A toy quadcopter's battery bay opens at the tail and underneath, and this part closes it so that a child can't take the cell out without a tool; the cell pushes rearward on it with up to 5 N, from a bump and a springy pad at the cell's front together. From the craft's centre at floor level, y to the rear: the cell is 20 wide, spans z 10.1 to 17.6 and ends at y 21; the mouth is 20.7 wide, its top edge is the rear wall's lower edge at z 18.3, and that wall's inner face is at y 22.0; in the belly's underside, z 9.4, the opening starts at y 19.7, and at y 15.9 between x 7.8 and 10.4 on each side. Two 1.4 mm leads, already in place, leave at x ±1.25, z 13.85, and 1.1 mm pilot holes for 1.4 x 4 screws face down at x ±12.5, y 17; 100,000 a year.

The door has to go on with the leads already hanging out, so it slides up from below. Its upright plate has a notch 12 mm wide, open at the top, that passes round them.

The plate is 20.2 mm wide and reaches z 19.4, so its top 1.1 mm overlaps the rear wall from inside. The wall holds the top and two screws hold the bottom. The notch leaves two tabs about 4 mm wide and 0.8 mm thick. With 5 N at the middle of a 9.4 mm span, the stress is 11.8 N mm / 0.85 mm³ = 14 MPa, against roughly 25 MPa at yield for PP.

The foot is 0.72 mm thick and lies flat under the belly. A 2.2 mm strip covers the mouth, and an ear at each end covers the side opening and carries a 1.6 mm screw hole. Chamfered top corners help the plate find the mouth.

At 100,000 a year it is injection moulded, with 0.6° of draft on the plate, in a plain two-plate mould.

CAD program (CadQuery, mm):

```python
"""Cell door."""

import math
import cadquery as cq

WALL = 0.7
SKIN = WALL + 0.02  # thickness of the foot, kept just over the least that fills
DRAFT = 1
RIB_DRAFT = 0.6
SHUT_DRAFT = 3  # where steel shuts on steel
FIT = 0.2  # between two mouldings, each side
BELLY_Z = 9.4
BAY_HALF = 10.5
HOOK_REACH = 2.2
DOOR_TOP_Z, DOOR_NOTCH, DOOR_NOTCH_Z, DOOR_STRIP = 19.4, 12, 12.9, 2.2
CLEAR_D = 1.6
BOARD_EAR = 2
COLUMN_X, COLUMN_Y = 12.5, (-2, 17)  # columns beside the bay; those at y 17 take the door's screws
CELL_SIZE = (20, 32, 7.5)
CELL_Y = 5
DOOR_SCREWS = [(side * COLUMN_X, COLUMN_Y[1]) for side in (1, -1)]  # one at each end, in the rear columns
CELL_REAR = CELL_Y + CELL_SIZE[1] / 2


def tan(angle):
    return math.tan(math.radians(angle))


def facing_down(z):
    return cq.Plane(origin=(0, 0, z), xDir=(-1, 0, 0), normal=(0, 0, -1))


def taper_slab(width, z0, z1, x0, x1, draft=RIB_DRAFT):
    """A slab along x of that width at z0, which widens toward z1."""
    far = width / 2 + abs(z1 - z0) * tan(draft)
    return (
        cq.Workplane("YZ", origin=(x0, 0, 0))
        .polyline([(-width / 2, z0), (width / 2, z0), (far, z1), (-far, z1)])
        .close()
        .extrude(x1 - x0)
    )


def make_cell_door():
    """A plate that slides up behind the rear wall and closes the bay. Its foot lies under the belly, with a screw at each end."""
    half, thick = BAY_HALF - FIT - FIT, WALL + 2 * (DOOR_TOP_Z - BELLY_Z) * tan(RIB_DRAFT)
    back, inner, front = CELL_REAR + thick, BAY_HALF - HOOK_REACH - 1, COLUMN_Y[1] - BOARD_EAR
    side = [(inner, back - DOOR_STRIP), (inner, front), (COLUMN_X + BOARD_EAR, front), (COLUMN_X + BOARD_EAR, back - DOOR_STRIP), (BAY_HALF + 1, back)]
    notch = taper_slab(DOOR_NOTCH, DOOR_NOTCH_Z, DOOR_TOP_Z, -thick, 2 * thick, SHUT_DRAFT)

    outline = side + [(-x, y) for x, y in side[::-1]]
    profile = cq.Sketch().polygon(outline + outline[:1]).vertices().fillet(1)
    foot = cq.Workplane(facing_down(BELLY_Z)).placeSketch(profile).extrude(SKIN, taper=DRAFT)

    plate = (
        cq.Workplane("XY", origin=(0, CELL_REAR + thick / 2, BELLY_Z))
        .rect(2 * half, thick)
        .extrude(DOOR_TOP_Z - BELLY_Z, taper=RIB_DRAFT)
        .faces(">Z")
        .edges("|Y")
        .chamfer(0.6)
        .cut(notch.rotate((0, 0, 0), (0, 0, 1), 90).translate((0, CELL_REAR, 0)))
    )

    screws = (
        cq.Workplane("XY", origin=(0, 0, BELLY_Z))
        .pushPoints(DOOR_SCREWS)
        .circle(CLEAR_D / 2)
        .extrude(-SKIN)
    )
    return foot.union(plate).cut(screws)


result = make_cell_door()
```
